In a press unit's servo motor, the resolver's stator is turned by hand until its signal matches the rotor's magnets, and must then be held there for good. It is a ring of 20 mm outside and 11.4 mm inside diameter that stands 0.5 mm proud of a 34 mm boss, with the spinning shaft's end 0.5 mm below its face. The boss has M2.5 threads 13.5 mm above and below the axis; a solder tag under a 5 mm screw head and a 4 mm hole for leads lie 9.5 mm to either side and 9.5 mm up, the resolver's own leads come out 8.5 mm to the left, and a cap of 41.5 mm bore surrounds it all. Vibration and the motor's warmth are the only loads of note, and 300 a year are needed.

A strap across the resolver's face holds it by friction, so it can be turned without steps and then locked with two screws. The resolver's leads come out of that same face and turn with it, so not every angle will do. Turned 20° from straight left, their middle is still 8.5 x cos 20° - 6.5 = 1.5 mm clear of the strap's edge, and the six leads, each some 0.6 mm thick, reach about 0.9 mm to either side of that middle; much further round, the strap would crush them. The resolver's rotor must therefore be glued to the shaft at an angle that brings the match within these 20° either way. Because the ring stands 0.5 mm proud, the strap presses on it before it can reach the boss.

The strap is 13 mm wide, so its edges lie 6.5 mm from the axis. That clears the solder tag's screw by 9.5 - 2.5 - 6.5 = 0.5 mm, and leaves the lead hole and the resolver's leads free at the side. It is 36 mm long with R6 corners, well inside the cap, and has two 2.9 mm holes 27 mm apart. A thickness of 3 mm keeps its ends from bending down to the boss under the screws.

Stainless 304 is hardly magnetic and so doesn't draw the resolver's field aside. A flat outline with two holes needs only cutting from sheet by laser; tumbling then rounds the edges beside the leads.

The part in build123d (millimetres):

```python
"""Resolver clamp."""

import math
from build123d import *

CLEAR = {2.5: 2.9, 3: 3.4, 4: 4.5, 5: 5.5, 8: 9}
BOSS_PCD = 27
CLAMP, CLAMP_R, CLAMP_T = (13, 36), 6, 3


def on_circle(d, angles):
    return [(d / 2 * math.cos(math.radians(a)), d / 2 * math.sin(math.radians(a))) for a in angles]


CLAMP_SCREWS = on_circle(BOSS_PCD, (90, 270))
size = CLAMP
r = CLAMP_R
t = CLAMP_T
holes = CLAMP_SCREWS
d = CLEAR[2.5]

with BuildPart() as plate:
    with BuildSketch():
        RectangleRounded(*size, r)
        with Locations(*holes):
            Circle(d / 2, mode=Mode.SUBTRACT)
    extrude(amount=t)

result = plate.part
```
